One end of a mixer's open trough needs a fixed lid. Datum: the trough's centre, at the top of its rim; y is negative toward this end.

The opening is 1,067 mm wide and runs from y = −1,371.5 to −155 mm. A flat cross member borders it at −155. M6 threads in the rim lie at x = ±563 mm, y = −1,300, −940, −580 and −220 mm, and at x = −380, 0 and 380 mm, y = −1,403.5 mm. Washers 3 mm thick under the lid limit the squeeze of a sponge seal.

A safety sensor must see that the lid is on. It looks toward −y from x = 0, y = −129.5 mm, 22 mm up, and needs steel within 2.8 mm.

Ribs and handles, about 5 kg, are added later. Two people lift the lid; 35 kg is the limit. Thirty a year.

Weight decides the sheet. The lid measures 1,160 × 1,284.5 mm, which in 2 mm stainless 304 is about 24 kg, or 29 kg with ribs and handles. In 3 mm it would come to about 40 kg, too much for two people. The ribs make up for the thin sheet's lack of stiffness.

It's laser-cut with its eleven 6.6 mm screw holes. It overlaps the opening by about 50 mm at the sides and the end, to reach the screws, and by 18 mm on the cross member, where there are none.

For the sensor, a 60 mm wide ear is folded up from the inner edge. It's part of the sheet, so it can't be left behind when the lid comes off. Its face stands 1.5 mm from the sensor and it reaches 36 mm above the rim, well past the sensor's axis. The ear's top corners and the lid's own are rounded to 5 mm.

The part in CadQuery (millimetres):

```python
"""Idle cover."""

import cadquery as cq

SIDES = (-1, 1)
CLEAR = {3: 3.4, 4: 4.5, 5: 5.5, 6: 6.6, 8: 9, 10: 11, 12: 13.5, 16: 17.5, 20: 22, 24: 26}
PLATE = 10  # end plates, gussets and lugs
TROUGH_L = 2743
INNER_Y = TROUGH_L / 2
FACE_Y = INNER_Y + PLATE
CHANNEL_Y = (-80, 520)
CHANNEL_W = 150
LID_GAP = 3
COVER_T, COVER_X, COVER_Y, COVER_LAP = 2, 580, FACE_Y + 40, 18
COVER_EAR_OUT = 6  # the ear is folded up beyond the cover's +y edge, for a sensor
IDLE_EDGE = CHANNEL_Y[0] - CHANNEL_W / 2  # of the opening under the cover
COVER_SCREW_X, COVER_SCREW_OUT, END_SCREW_X = 563, 22, (-380, 0, 380)
COVER_SCREW_Y = (-1300, -940, -580, -220)
EAR_W = 60
EAR_TOP = 36


def lid():
    """The idle end's flat sheet on its gasket, with an ear for its sensor."""
    start, end = -COVER_Y, IDLE_EDGE + COVER_LAP
    sheet = (
        cq.Workplane("XY", origin=(-COVER_X, start, LID_GAP))
        .box(2 * COVER_X, end - start, COVER_T, centered=False)
        .edges("|Z")
        .fillet(5)
    )

    # the inner bend radius is the sheet's thickness
    y, bend = end + COVER_EAR_OUT, 2 * COVER_T
    ear = (
        cq.Workplane("YZ")
        .moveTo(end, LID_GAP)
        .lineTo(y - bend, LID_GAP)
        .tangentArcPoint((y, LID_GAP + bend), relative=False)
        .lineTo(y, EAR_TOP)
        .lineTo(y - COVER_T, EAR_TOP)
        .lineTo(y - COVER_T, LID_GAP + bend)
        .tangentArcPoint((y - bend, LID_GAP + COVER_T), relative=False)
        .lineTo(end, LID_GAP + COVER_T)
        .close()
        .extrude(EAR_W / 2, both=True)
        .edges("|Y")
        .edges(">Z")
        .fillet(5)
    )
    return sheet.union(ear)


def cover_screws():
    return [(s * COVER_SCREW_X, y) for s in SIDES for y in COVER_SCREW_Y] + [(x, -(FACE_Y + COVER_SCREW_OUT)) for x in END_SCREW_X]


result = (
    lid()
    .copyWorkplane(cq.Workplane("XY", origin=(0, 0, LID_GAP + COVER_T)))
    .pushPoints(cover_screws())
    .hole(CLEAR[6])
)
```
